A cable chain 180 mm wide and 60 mm high rolls out along the floor beside a robot track and is picked up again at 1 m/s. It needs a smooth bed that leads it back into line when it comes down a little to one side. Flat supports, 224 mm wide and 8 mm high, lie across the chain's path every 1,100 mm; each has M6 threads 101 mm either side of the centre line and 18 mm either side of its own middle, where one length of the bed ends and the next begins. Chips and dust fall on it. The need is 180 a year.

The chain must find its place by itself, so the sides lean outwards at 75°. The channel is about 226 mm wide at the bottom and 255 at the top. A chain that comes down as much as 37 mm off-centre still lands inside and slides inwards. On the floor of the tray it has over 20 mm of room on each side.

The sides are 55 mm high, almost the height of the chain, and they stiffen the sheet between its supports.

It is 2 mm DC01, laser-cut, countersunk and folded twice, with no tooling of its own. The length of 1,099 mm leaves a 1 mm gap at each joint. Four holes, 18 mm from the ends of the 1,100 mm pitch, are cut at 7 mm and countersunk at 90° to 13.5 mm, so that M6 countersunk screws lie flush. They lie 101 mm from the centre line, outside the chain's 90 mm, but the sides let the chain lie 23 mm off. Button heads, 10.5 mm wide and 3.3 mm high, would begin 95.75 mm from the centre line, and a chain more than 5.75 mm to one side would come down on them.

The screws are 10 mm long, as much as sheet and support together; longer ones would meet the floor. Their heads are 3.7 mm deep and reach 1.7 mm below the sheet, so the supports' designer is asked to countersink the mouths of the threads at 90° to 10 mm. The designer of the bed's first length, which holds the chain's fixed end, is asked for this tray's countersinks in the two holes at the joint with it. Countersunk heads leave the sheet no play, so the supports' places are marked on the floor with the trays screwed to them.

CAD program (CadQuery, mm):

```python
"""Tray."""

import math
import cadquery as cq

BAY, MARGIN = 700, 50
LONG_BAYS, SHORT_BAYS = 8, 4
LONG, SHORT = LONG_BAYS * BAY + 2 * MARGIN, SHORT_BAYS * BAY + 2 * MARGIN
BED = LONG + SHORT
SHEET, SHEET_R = 2, 2
SEAM, SCREW_Y = 0.5, 18  # gap and screw distance, each side of a joint
SCREW_SINK_D = 13.5  # lets M6 countersunk heads lie flush; they reach through the sheet into the support
PAD_T = 30
BUFFER_SETBACK = 20
CARRIAGE_Y = 7010
CARRIAGE_L = 1150
NEAREST = MARGIN + PAD_T - BUFFER_SETBACK
TRAVEL = (NEAREST - CARRIAGE_Y, BED - NEAREST - CARRIAGE_L - CARRIAGE_Y)
STRAP_HOLES = [(x, y) for x in (-101, 101) for y in (-SCREW_Y, SCREW_Y)]
TRAY_COUNT, TRAY_L, TRAY_W, TRAY_H, TRAY_ANGLE = 4, 1100, 228, 55, 75
TRAY_FLARE = (TRAY_H - SHEET / 2) / math.tan(math.radians(TRAY_ANGLE))
TRAY_Y = [BED - k * TRAY_L for k in range(TRAY_COUNT, 0, -1)]
CHAIN_MOVING_Y = 900  # from the carriage's near edge
CHAIN_FIXED_Y = CARRIAGE_Y + CHAIN_MOVING_Y + sum(TRAVEL) / 2  # at mid-travel
CHAIN_END_Y = 60
BOX_Y = 4300
STRAP_Y = [BOX_Y, CHAIN_FIXED_Y - CHAIN_END_Y] + [y + TRAY_L for y in TRAY_Y]


def tray_section():
    """The corners of the folded sheet's section, before its bends are rounded."""
    angle = math.radians(TRAY_ANGLE)
    mitre = SHEET / 2 * math.tan(angle / 2)
    dx, dz = SHEET / 2 * math.sin(angle), SHEET / 2 * math.cos(angle)
    right = [
        (TRAY_W / 2 + mitre, 0),
        (TRAY_W / 2 + TRAY_FLARE + dx, TRAY_H - dz),
        (TRAY_W / 2 + TRAY_FLARE - dx, TRAY_H + dz),
        (TRAY_W / 2 - mitre, SHEET),
    ]
    return right + [(-x, z) for x, z in reversed(right)]


def tray_holes(start):
    return [(x, s + y - start) for s in STRAP_Y for x, y in STRAP_HOLES if 0 < s + y - start < TRAY_L]


start = TRAY_Y[1]

result = (
    cq.Workplane("XZ", origin=(0, TRAY_L - SEAM, 0))
    .polyline(tray_section())
    .close()
    .extrude(TRAY_L - 2 * SEAM)
    .edges("|Y")
    .filter(lambda e: abs(e.Center().z - SHEET) < 1e-4)
    .fillet(SHEET_R)
    .edges("|Y and <Z")
    .fillet(SHEET_R + SHEET)
    .copyWorkplane(cq.Workplane("XY", origin=(0, 0, SHEET)))
    .pushPoints(tray_holes(start))
    .cskHole(7, SCREW_SINK_D, 90)
)
```
